- Tower of a motorised camera head: it covers the tilt drive, closes the turntable's drum and carries the tilt bearings.
- Datum: centre of the drum's top edge. The tilt axis runs along x, 30 mm up.
- Drum: Ø84 outside, Ø80 inside, four 2 mm screws on a 36 mm radius, a 1.6 mm key at 45°.
- Bearing collars: spigots for a Ø13.6 bore, pressed in on ribs that crush and keyed by a flat on top, 6.2 mm from the axis; flanges Ø18.4 seated at x = 27.5 and −27.1. A spring washer presses 25 N, through a flat shim, on a face at x = 23.5.
- Drive bracket: mounting face at x = 25.5, top edge 7.5 mm below the axis, M2 screws at y ±22.5, 10.5 mm below the axis.
- Wheel's stop lugs, between x = 3 and 15.5: at 34.1° of tilt they stand upright, 3 mm to one side of the axis, and reach 7.5 mm above it.
- Hubs of wheel and cam, Ø14 at x = 19.6 and Ø11.8 at x = −19.6, lie loose until the shafts go in.
- A thumbwheel swings overhead, its flat underside 14.7 mm from the axis.
- The pan motor, 10 × 12 mm about x = −18.6, y = 18.6, stands up inside the tower to 23.2 mm above the datum.
- Dry outdoor use; 20,000 yearly.

Lid and tower become one ABS moulding, so that both bearing seats and the drive's mounting face come from one tool and keep their positions. Walls are 2 mm, but between the collars' bores and the crown the plastic is solid and 4 mm thick, so the crown may show sink marks there. A deep core forms the inside and two side slides form the collar seats and bracket holes.

The tower is 56.5 × 59.5 mm, nearly as large as the round lid allows. Its crown is a flat arc of 22 mm radius, 12.2 mm above the axis. At the 34.1° stop its highest point toward the thumbwheel is 22 − 9.8 × cos 34.1° = 13.9 mm from the axis, which leaves 0.8 mm.

Inside, bosses back up the collars. Ledges over the bracket's seats stop it at the right height, so the drive's centres do not depend on screw clearance. Two ribs 6 mm wide hang from the crown and meet the lugs flat. Saddles hold the wheel and its cam in line until the shafts are pushed in; they are open below, so the tower stays upside down until then.

A lip and a notch locate the lid in the drum.

CAD program (FreeCAD, mm):

```python
"""Tilt housing."""

import math
import FreeCAD as App
import Part
from FreeCAD import Vector

WALL, DRAFT, FINE_DRAFT = 2, 1, 0.5
RIB = 1.2
ROOT_R = 0.5
SLIP = 0.1
RUNNING = 0.2
WIDE_RUNNING = 0.5
BUSH_FLAT = 0.4
CRUSH_H = 0.2
CLOSE_D = 2.1
CLEAR_D = 2.3
HEAD_SEAT_D = 4.3
DRUM_D = 84
KEY_ANGLE = 45
KEY_W = 1.6
LID_T, LID_EDGE, LID_SCREW_R, LID_HEAD_SINK = 2, 0.8, 36, 0.5
HOUSING_W, HOUSING_D, HOUSING_EDGE, SHOULDER_Z, SHOULDER_R = 56.5, 59.5, 1.5, 27.5, 2
TILT_Z, CROWN, CROWN_R = 30, 12.2, 22
SIDE_SCREW_Y, SIDE_SCREW_DROP = 22.5, 10.5
COLLAR_D = 18.4
COLLAR_SEAT_X = 27.5
LIP_H, COLLAR_SPIGOT_D, COLLAR_BOSS_X = 1.2, 13.6, 23.5
LID_GATE_R, LID_GATE_D = 38, 2.4
END_PLAY = 0.4  # the left collar lies deeper by this; the spring washer draws the right shaft into the cone in its collar
STOP_RIB_XS, STOP_RIB_W, STOP_RIB_Z = (4.5, 9), 6, 5.8
SADDLE_X, SADDLE_DROP = 19.6, 2
BRACKET_SEAT_X, BRACKET_SEAT_Y, SIDE_SEAT_X = 25.5, 17, 27.7
BRACKET_TOP = -7.5
BRACKET_MID = -18
WHEEL_RING_D = 14
SLEEVE_D = 11.8


def slope(height, angle=DRAFT):
    return height * math.tan(math.radians(angle))


def polar(radius, angle):
    return Vector(radius * math.cos(math.radians(angle)), radius * math.sin(math.radians(angle)), 0)


def taper(d, h, draft=FINE_DRAFT):
    """A drafted boss, d across at its start, running up by h (down if h is negative)."""
    return Part.makeCone(d / 2, d / 2 - slope(abs(h), draft), abs(h), Vector(0, 0, 0), Vector(0, 0, h))


def drafted_block(x, y, z, width, depth, height, draft):
    """A block centred on x, y that starts at z and narrows along its height, or widens if draft is negative."""
    lean = slope(abs(height), draft)
    loops = []
    for level, inset in ((z, 0), (z + height, lean)):
        w, d = width / 2 - inset, depth / 2 - inset
        loops.append(Part.makePolygon([Vector(x + i * w, y + j * d, level) for i, j in ((-1, -1), (1, -1), (1, 1), (-1, 1), (-1, -1))]))
    return Part.makeLoft(loops, True, True)


def ring(bore, outside, h, radius=ROOT_R):
    """A drafted ring wall that stands on z = 0, or hangs from it if h is negative; its far corners are rounded."""
    lean = slope(abs(h))
    base, way = Vector(0, 0, 0), Vector(0, 0, h)
    wall = Part.makeCone(outside / 2, outside / 2 - lean, abs(h), base, way)
    wall = wall.cut(Part.makeCone(bore / 2, bore / 2 + lean, abs(h), base, way))
    return wall.makeFillet(radius, [e for e in wall.Edges if abs(e.CenterOfMass.z - h) < 1e-3])


def section(*points):
    """A face in the YZ plane: an arc through the first three points, closed by straight lines through the others."""
    points = [Vector(0, y, z) for y, z in points]
    arc = Part.Arc(*points[:3]).toShape()
    return Part.Face(Part.Wire([arc] + Part.makePolygon(points[2:] + points[:1]).Edges))


def d_section(d, flat):
    """A round with a flat of that depth toward +z."""
    z = d / 2 - flat
    y = math.sqrt((d / 2) ** 2 - z ** 2)
    return section((-y, z), (0, -d / 2), (y, z))


LID_SCREWS = [polar(LID_SCREW_R, 90 * k) for k in range(4)]


def housing_block(inset=0):
    """The tower on the lid: a box with a flat arched crown, its ends rounded."""
    half_w, half_d, shoulder = HOUSING_W / 2 - inset, HOUSING_D / 2 - inset, SHOULDER_Z - inset
    centre, radius = TILT_Z + CROWN - CROWN_R, CROWN_R - inset
    spring, corner = math.sqrt(radius ** 2 - (shoulder - centre) ** 2), half_d - slope(shoulder)
    outline = section((spring, shoulder), (0, centre + radius), (-spring, shoulder),
                      (-corner, shoulder), (-half_d, 0), (half_d, 0), (corner, shoulder))
    block = outline.extrude(Vector(2 * HOUSING_W, 0, 0)).translated(Vector(-HOUSING_W, 0, 0))
    bends = [e for e in block.Edges if abs(abs(e.CenterOfMass.y) - corner) < 1e-3]
    block = block.makeFillet(max(SHOULDER_R - inset, WALL / 2), bends)
    bends = [e for e in block.Edges if abs(abs(e.CenterOfMass.y) - spring) < 1e-3]
    block = block.makeFillet(WALL / 4 + inset, bends)

    # the drafted ends, run on past the crown
    top = TILT_Z + CROWN + WALL
    corners = ((-half_w, 0), (half_w, 0), (half_w - slope(top), top), (slope(top) - half_w, top), (-half_w, 0))
    side_view = Part.Face(Part.makePolygon([Vector(x, -HOUSING_D, z) for x, z in corners]))
    block = block.common(side_view.extrude(Vector(0, 2 * HOUSING_D, 0)))
    ends = sorted(block.Faces, key=lambda f: f.CenterOfMass.x)
    edges = [e for f in (ends[0], ends[-1]) for e in f.Edges if e.CenterOfMass.z > 0.1]
    return block.makeFillet(max(HOUSING_EDGE - inset, WALL / 4), edges)


COLLAR_SEATS = ((COLLAR_SEAT_X, 1), (END_PLAY - COLLAR_SEAT_X, -1))
LID_GATE = polar(LID_GATE_R, KEY_ANGLE / 2)

lip_d = DRUM_D - 2 * WALL - WIDE_RUNNING
fittings = []
for side in (-1, 1):
    # bosses for the collars; the right one's face is square, for the shim
    r = COLLAR_SPIGOT_D / 2 + WALL
    # the drafted sides are 2 * r apart at the top and leave the round a little above its middle
    reach = (r - slope(CROWN)) * math.cos(math.radians(DRAFT))
    leave = polar(r, math.degrees(math.acos(reach / r)) - DRAFT)
    boss = section((-leave.x, leave.y), (0, -r), (leave.x, leave.y), (r, CROWN), (-r, CROWN))
    boss = boss.extrude(Vector(side * (COLLAR_SEAT_X - COLLAR_BOSS_X), 0, 0))
    if side < 0:
        boss = boss.rotated(Vector(0, 0, 0), Vector(0, 1, 0), DRAFT)
    fittings.append(boss.translated(Vector(side * COLLAR_BOSS_X, 0, TILT_Z)))
    for proud, height, draft in ((0, BRACKET_MID - BRACKET_TOP, FINE_DRAFT), (RIB, CROWN, -DRAFT)):  # seats for the bracket, and stops over them
        fittings.append(drafted_block(BRACKET_SEAT_X - proud + WALL, side * (BRACKET_SEAT_Y + HOUSING_D / 2) / 2, TILT_Z + BRACKET_TOP,
                                      2 * WALL, HOUSING_D / 2 - BRACKET_SEAT_Y, height, draft))
for x in STOP_RIB_XS:  # the tilt's hard stop
    fittings.append(drafted_block(x, 0, TILT_Z + STOP_RIB_Z, RIB, STOP_RIB_W, CROWN, -FINE_DRAFT))
for x, d in ((SADDLE_X, WHEEL_RING_D), (-SADDLE_X, SLEEVE_D)):  # saddles keep wheel and cam in line, with the tower upside down, until the shafts are in
    saddle = drafted_block(x, 0, TILT_Z - SADDLE_DROP, RIB, d + 2 * WALL, CROWN + SADDLE_DROP, -FINE_DRAFT)
    r = d / 2 + RUNNING
    mouth = r + slope(SADDLE_DROP, 20)
    notch = section((-r, 0), (0, r), (r, 0), (mouth, -SADDLE_DROP), (-mouth, -SADDLE_DROP))
    notch = notch.extrude(Vector(2 * RIB, 0, 0)).translated(Vector(x - RIB, 0, TILT_Z))
    fittings.append(saddle.cut(notch))
fittings = fittings[0].multiFuse(fittings[1:]).removeSplitter()
fittings = fittings.common(housing_block(WALL / 2))

housing = Part.makeCylinder(DRUM_D / 2, LID_T)
housing = housing.makeFillet(LID_EDGE, [e for e in housing.Edges if abs(e.CenterOfMass.z - LID_T) < 1e-3])
housing = housing.fuse(housing_block()).removeSplitter()
housing = housing.makeFillet(ROOT_R / 2, [e for e in housing.Edges if abs(e.CenterOfMass.z - LID_T) < 1e-3 and e.Length < DRUM_D])
housing = housing.cut(housing_block(WALL))
housing = housing.fuse(fittings).removeSplitter()
housing = housing.fuse(ring(lip_d - 2 * RIB, lip_d, -LIP_H)).removeSplitter()
# pad for the mould's gate
housing = housing.fuse(taper(LID_GATE_D, -LIP_H, draft=DRAFT).translated(LID_GATE)).removeSplitter()

key = Part.makeBox(2 * WALL, KEY_W + RUNNING, LIP_H, Vector(lip_d / 2 - WALL, -(KEY_W + RUNNING) / 2, -LIP_H))
cuts = [key.rotated(Vector(0, 0, 0), Vector(0, 0, 1), KEY_ANGLE)]
for p in LID_SCREWS:
    cuts.append(Part.makeCylinder(CLEAR_D / 2, LID_T, p))
    cuts.append(Part.makeCylinder(HEAD_SEAT_D / 2, LID_HEAD_SINK, p + Vector(0, 0, LID_T - LID_HEAD_SINK)))
for x, side in COLLAR_SEATS:
    seat = Vector(x, 0, TILT_Z)
    cuts.append(Part.makeCylinder((COLLAR_D + RUNNING) / 2, WALL, seat, Vector(side, 0, 0)))
    spigot = d_section(COLLAR_SPIGOT_D, BUSH_FLAT + CRUSH_H)
    cuts.append(spigot.extrude(Vector(side * (COLLAR_BOSS_X - COLLAR_SEAT_X - SLIP), 0, 0)).translated(seat))
for side in (-1, 1):
    seat = Vector(SIDE_SEAT_X, side * SIDE_SCREW_Y, TILT_Z - SIDE_SCREW_DROP)
    cuts.append(Part.makeCylinder(HEAD_SEAT_D / 2, WALL, seat, Vector(1, 0, 0)))
    cuts.append(Part.makeCylinder(CLOSE_D / 2, SIDE_SEAT_X - BRACKET_SEAT_X + SLIP, seat, Vector(-1, 0, 0)))
for tool in cuts:
    housing = housing.cut(tool)

result = housing.removeSplitter()
Part.show(result)
```
